This is the iron of a four-pole induction rotor: it carries the flux and passes the torque to the shaft.

- Stator: bore ⌀140, 36 straight slots, 230 mm of active length.
- Shaft: ground seat ⌀56.07, 230 mm long, against a ⌀62 shoulder, no keyway.
- Cage: 26 straight copper bars, evenly spaced, from radius 43 to 67 mm. They widen outward from 2.8 to 8.4 mm, with corner radii of 1 mm inside and 3 mm outside. They are pushed in endways and bonded with resin.
- Torque: 172 N m continuous, 380 N m at the peak.
- Speed: 8,000 rpm; the iron must hold the bars against it.
- Air gap between 0.35 and 0.6 mm.
- Temperature: about 160 °C.

We need 3,000 a year.

Alternating flux calls for thin sheets, so the core is stamped from 0.5 mm electrical steel, stacked to 230 mm, and ground in the bore and on the rim. At 139 mm diameter the gap is 0.5 mm.

Each slot follows the bar with 0.1 mm of play, room for the resin. Because the bars taper, the teeth between them keep almost the same width, about 7.5 mm, from root to tip. A 2.5 mm slit opens each slot to the gap.

The lips beside the slit hold the bars. At 8,000 rpm a bar presses with about 47 N per mm of length. Even with that load at the lips' tips, 3 mm out, a 2.4 mm lip sees about 75 MPa.

The 56 mm bore is 0.07 mm tight on the shaft. Counting only the ring inside the slots, that gives about 75 MPa and about 10 kN m of grip when cold and still, so a large loss to heat and speed is harmless.

The part in CadQuery (millimetres):

```python
"""Rotor core."""

import cadquery as cq

STATOR_Y = 113
STATOR_END = 355
CORE_BORE = 56
REGISTER = 6
BORE_D = 140
AIR_GAP = 0.5
BARS, BAR_IN, BAR_OUT, BAR_W, BAR_PLAY, SLIT = 26, 43, 67, (2.8, 8.4), 0.1, 2.5  # 26 bars in 36 slots need no skew
RING_OUT = 69
CORE_Y, CORE_END = STATOR_Y + REGISTER, STATOR_END - REGISTER
CORE_L = CORE_END - CORE_Y

stock = 0

slot = (
    cq.Workplane("XY")
    .polyline([
        (BAR_IN, -BAR_W[0] / 2),
        (BAR_OUT, -BAR_W[1] / 2),
        (BAR_OUT, BAR_W[1] / 2),
        (BAR_IN, BAR_W[0] / 2),
    ])
    .close()
    .offset2D(BAR_PLAY, "intersection")
    .extrude(CORE_L)
    .edges("|Z and >X").fillet(3 + BAR_PLAY)
    .edges("|Z and <X").fillet(1 + BAR_PLAY)
)
slit = cq.Workplane("XY").center(RING_OUT, 0).rect(6, SLIT).extrude(CORE_L)
slot = slot.union(slit)

core = (
    cq.Workplane("XY")
    .circle(BORE_D / 2 - AIR_GAP + stock)
    .circle(CORE_BORE / 2 - stock)
    .extrude(CORE_L)
)
for i in range(BARS):
    core = core.cut(slot.rotate((0, 0, 0), (0, 0, 1), i * 360 / BARS))

result = core
```
